Please design the propeller for two of a quadcopter's four rotors. It turns anticlockwise seen from above and lifts. The datum is the lower end of the motor bell, on the rotor axis.

The bell ends in a 3 mm stub at the datum. From it a smooth 1.5 mm shaft points down for 4.2 mm. Users push the propeller on from below and prise it off with a fork. A duct of 21.2 mm radius surrounds it from 0.2 to 5.6 mm below the datum, and the ground is 8.2 mm below.

Aim for 1.2 N at 69,000 rpm with no more than 7 mN m. It must keep its grip on the shaft in damp air and when warm. Our moulds fill polycarbonate no thinner than 1 mm. Quantity: 6,000 a year.

Efficient blades need thin tips, which rules out our polycarbonate. PA6 fills a 0.6 mm tip and a 0.4 mm trailing edge and is tough, so the propeller is injection moulded in it.

The diameter is 40 mm, which leaves 1.2 mm to the duct. Three cambered blades twist from about 38° near the hub to 14° at the tip, a pitch near 30 mm. They thin from about 1.5 mm at the hub to 0.6 mm because pull and bending are greatest at the root. For an even section, spin alone gives 1130 × 7226² × (0.020² − 0.005²) / 2 = 11 MPa. Bending adds to that, so a spin test is needed.

The hub is 8 mm across and 5.4 mm high. Three pockets leave walls of about 1.1 mm, which cool evenly and keep the bore round. The bore is 1.42 ± 0.04 mm, so it grips by 0.04 to 0.12 mm. A lead-in at the top helps it onto the shaft. Thrust seats the hub against the stub.

CAD program (FreeCAD, mm):

```python
"""Propeller CCW. z points up from the hub's underside, which lies 5.4 mm below the brief's datum."""

import FreeCAD as App
import Part
from FreeCAD import Vector
from math import hypot, radians, sqrt, tan

DRAFT = 0.75
LEAD_IN = 0.3
PROP_D, BLADES, HUB_D, HUB_H = 40, 3, 8, 5.4
PROP_BORE = 1.42
HUB_POCKET, HUB_RIB = (1.8, 2.9), 1.1
CAMBER, TRAILING_T = 0.04, 0.4
BLADE = [  # radius, trailing edge y and z, leading edge y and z, thickness; tip and trailing edge are as thin as the mould fills
    (3, -2, 0.9, 2, 4.6, 1.7), (5, -1.9, 1.2, 2.7, 4.8, 1.3), (7.5, -1.9, 1.5, 3.8, 4.9, 1.1), (11, -2.2, 1.9, 5.1, 4.9, 0.85),
    (14, -2.9, 2.2, 4.2, 4.7, 0.7), (17, -3.8, 2.5, 2.3, 4.4, 0.65), (20.3, -5.1, 2.8, 0, 4.1, 0.6)]
AEROFOIL = {0.015: 0.35, 0.06: 0.66, 0.15: 0.9, 0.3: 1, 0.5: 0.98, 0.7: 0.86, 0.85: 0.6, 1: 0}  # share of the chord from the nose: share of the thickness
ORIGIN, UP = Vector(0, 0, 0), Vector(0, 0, 1)


def lean(height, angle=DRAFT):
    return height * tan(radians(angle))


def camber_line(row, share):
    """A point on the middle line of a blade section, at a share of the chord behind the leading edge."""
    x, y0, z0, y1, z1, _ = row
    return Vector(x, y1 + (y0 - y1) * share, z1 + (z0 - z1) * share + 4 * CAMBER * (y1 - y0) * share * (1 - share))


def aerofoil(row):
    """Points from the trailing edge, round the nose, and back. The thickness is laid off along the mould's pull."""
    _, y0, z0, y1, z1, thickness = row
    upright = thickness * hypot(y1 - y0, z1 - z0) / (y1 - y0)
    half = lambda s: Vector(0, 0, (AEROFOIL[s] * upright + (1 - AEROFOIL[s]) * s * TRAILING_T) / 2)
    return [*(camber_line(row, s) + half(s) for s in reversed(AEROFOIL)), camber_line(row, 0), *(camber_line(row, s) - half(s) for s in AEROFOIL)]


def blade():
    along = [-sqrt(s) for s in reversed(AEROFOIL)] + [0.0] + [sqrt(s) for s in AEROFOIL]
    sections = []
    for row in BLADE:
        points = aerofoil(row)
        curve = Part.BSplineCurve()
        curve.interpolate(Points=points, Parameters=along)
        sections.append(Part.Wire([curve.toShape(), Part.LineSegment(points[-1], points[0]).toShape()]))
    wing = Part.makeLoft(sections, True, False, False, 8)
    # the cylinder's seam is turned away from the blade tip
    disc = Part.makeCylinder(PROP_D / 2, 4 * HUB_H, Vector(0, 0, -2 * HUB_H)).rotated(ORIGIN, UP, 180)
    return wing.common(disc)


def pocket_outline(inset, z):
    """The rounded pocket between the first two ribs, with its walls moved inwards by inset."""
    inner, outer = HUB_POCKET[0] + inset, HUB_POCKET[1] - inset
    rib, radius = HUB_RIB / 2 + inset, 0.4 - inset
    middle = App.Rotation(UP, 180 / BLADES).multVec(Vector(1, 0, 0))

    def corner(wall, side):
        """Ends and middle of a corner arc, from the rib to the round wall; side is 1 at the outer wall, -1 at the inner."""
        reach = wall - side * radius
        centre = Vector(sqrt(reach**2 - (rib + radius)**2), rib + radius, 0)
        to_rib, to_wall = Vector(0, -1, 0), centre * (side / reach)
        between = (to_rib + to_wall).normalize()
        return [centre + d * radius for d in (to_rib, between, to_wall)]

    a, b = corner(inner, -1), corner(outer, 1)
    flip = App.Rotation(middle, 180)
    c, d = [flip.multVec(p) for p in a], [flip.multVec(p) for p in b]
    curves = [
        Part.Arc(a[2], a[1], a[0]),
        Part.LineSegment(a[0], b[0]),
        Part.Arc(b[0], b[1], b[2]),
        Part.Arc(b[2], middle * outer, d[2]),
        Part.Arc(d[2], d[1], d[0]),
        Part.LineSegment(d[0], c[0]),
        Part.Arc(c[0], c[1], c[2]),
        Part.Arc(c[2], middle * inner, a[2]),
    ]
    return Part.Wire([curve.toShape() for curve in curves]).translated(Vector(0, 0, z))


def make_propeller_ccw():
    # the hub's seam is turned to lie between two blades
    hub = Part.makeCone(HUB_D / 2, HUB_D / 2 - lean(HUB_H), HUB_H).rotated(ORIGIN, UP, 60)
    wing = blade()
    pocket = Part.makeLoft([pocket_outline(0, HUB_H), pocket_outline(lean(HUB_H), 0)], True, True)
    angles = [i * 360 / BLADES for i in range(BLADES)]
    propeller = hub.multiFuse([wing.rotated(ORIGIN, UP, angle) for angle in angles])
    for angle in angles:
        propeller = propeller.cut(pocket.rotated(ORIGIN, UP, angle))
    sink = PROP_BORE / 2 + LEAD_IN
    propeller = propeller.cut(Part.makeCylinder(PROP_BORE / 2, HUB_H + 2, Vector(0, 0, -1)))
    return propeller.cut(Part.makeCone(0, sink, sink, Vector(0, 0, HUB_H - sink)))


result = make_propeller_ccw()
Part.show(result)
```
